A camera stabiliser's battery slides upward onto its arm and is clamped there. Design the rail on the battery's front; heights are from the battery's lower edge.

- The arm's groove suits a dovetail 28 mm wide, with 60-degree flanks, 6 mm high. Its stop meets the rail at 36 mm.
- A 34 mm jaw, centred at 24 mm, presses one flank with about 200 N.
- The battery's 2 mm plastic wall has holes for two M3 x 6 screws from inside, on the centre line at 6 and 30 mm.
- A connector, 9 mm wide by 7 mm high, comes through the rail 5 mm to the left, seen from the arm, at 16 mm. The arm's two sprung pins, 2 mm thick and 3.5 mm apart, stand out less than 1.4 mm when free; they slide toward it from the upper end and must not touch metal.
- A sprung 4 mm ball in the arm, 8.5 mm to the right at 10 mm, must hold the 230 g battery when the jaw is open.
- Users fit it by feel. 1,000 a year.

Since the dovetail is constant along its length, an extruded 6063-T6 bar gives both flanks their shape; each rail is sawn to 35 mm and then finished by milling. Plastic flanks moulded on the battery would wear sooner.

The rail runs from 1 to 36 mm, so its upper end is the stop face. Two M3 threads go right through the 6 mm height, and each screw has 4 mm in them after the plastic wall.

A window lets the connector through. From it a lane 6.4 mm wide and 1.4 mm deep runs out at the upper end, so the pins pass above the metal instead of touching it.

For fitting by feel, the upper end is tapered over 4 mm on both flanks and has a 1 mm chamfer on its face, which also presses the ball in. A conical dimple 3.5 mm across catches the ball at the end of travel.

CAD program (CadQuery, mm):

```python
"""Battery rail: x runs up from the battery's lower edge, y to the left as seen from the arm, z from the battery's front toward the arm.

BATTERY_STOP_Z and the second numbers of CATCH_AT and CONTACT_AT are heights on the arm, where the battery's lower edge lies at BATTERY_Z.
"""

import math
import cadquery as cq

FLANK = 60
RAIL_H, RAIL_LAND, RAIL_HALF = 6, 0.5, 14
BATTERY_STOP_Z = 74
CATCH_AT = (-8.5, 48)
CATCH_DIMPLE = 3.5
CONTACT, CONTACT_AT = (9, 7, 4.5), (5, 54)
PIN_LANE = (6.4, 1.4)
BATTERY_Z = 38
BATTERY_RAIL, BATTERY_RAIL_SCREWS = (1, BATTERY_STOP_Z - BATTERY_Z), (6, 30)
RAIL_LEAD_IN = (4, 1)                                             # on the flanks for the jaw, and on the face for the catch
RUN = 1 / math.tan(math.radians(FLANK))


def flank_y(half, z):
    return half - (RAIL_H - RAIL_LAND - z) * RUN


def rail_section(half):
    side = [(flank_y(half, 0), 0), (half, RAIL_H - RAIL_LAND), (half, RAIL_H)]
    return side + [(-y, z) for y, z in side[::-1]]


def contact_block(play=0):
    return (
        cq.Workplane("XY", origin=(CONTACT_AT[1] - BATTERY_Z, CONTACT_AT[0], 0))
        .rect(CONTACT[1] + 2 * play, CONTACT[0] + 2 * play)
        .extrude(RAIL_H)
        .edges("|Z")
        .fillet(1.7)
    )


rail = (
    cq.Workplane("YZ", origin=(BATTERY_RAIL[0], 0, 0))
    .polyline(rail_section(RAIL_HALF))
    .close()
    .extrude(BATTERY_RAIL[1] - BATTERY_RAIL[0])
    .faces(">Z")
    .workplane(origin=(0, 0, RAIL_H))
    .pushPoints([(x, 0) for x in BATTERY_RAIL_SCREWS])
    .hole(3)
)
rail = rail.cut(contact_block(0.03))

lane = (
    cq.Workplane("XY", origin=(CONTACT_AT[1] - BATTERY_Z, CONTACT_AT[0], RAIL_H))
    .moveTo(0, -PIN_LANE[0] / 2)
    .lineTo(BATTERY_RAIL[1] - (CONTACT_AT[1] - BATTERY_Z), -PIN_LANE[0] / 2)
    .lineTo(BATTERY_RAIL[1] - (CONTACT_AT[1] - BATTERY_Z), PIN_LANE[0] / 2)
    .lineTo(0, PIN_LANE[0] / 2)
    .close()
    .extrude(-PIN_LANE[1])
)
rail = rail.cut(lane)

(flank, face), end = RAIL_LEAD_IN, BATTERY_RAIL[1]
for s in (1, -1):
    rail = rail.cut(
        cq.Workplane("XY")
        .polyline([(end - flank - 1, s * (RAIL_HALF + 1)), (end + 1, s * (RAIL_HALF - flank - 1)), (end + 1, s * (RAIL_HALF + 1))])
        .close()
        .extrude(RAIL_H)
    )
rail = rail.cut(
    cq.Workplane("XZ")
    .polyline([(end - face, RAIL_H), (end, RAIL_H - face), (end, RAIL_H)])
    .close()
    .extrude(RAIL_HALF, both=True)
)

dimple = cq.Solid.makeCone(
    CATCH_DIMPLE / 2, 0, CATCH_DIMPLE / 2,
    pnt=cq.Vector(CATCH_AT[1] - BATTERY_Z, CATCH_AT[0], RAIL_H),
    dir=cq.Vector(0, 0, -1),
)
rail = rail.cut(cq.Workplane(obj=dimple))

result = rail
```
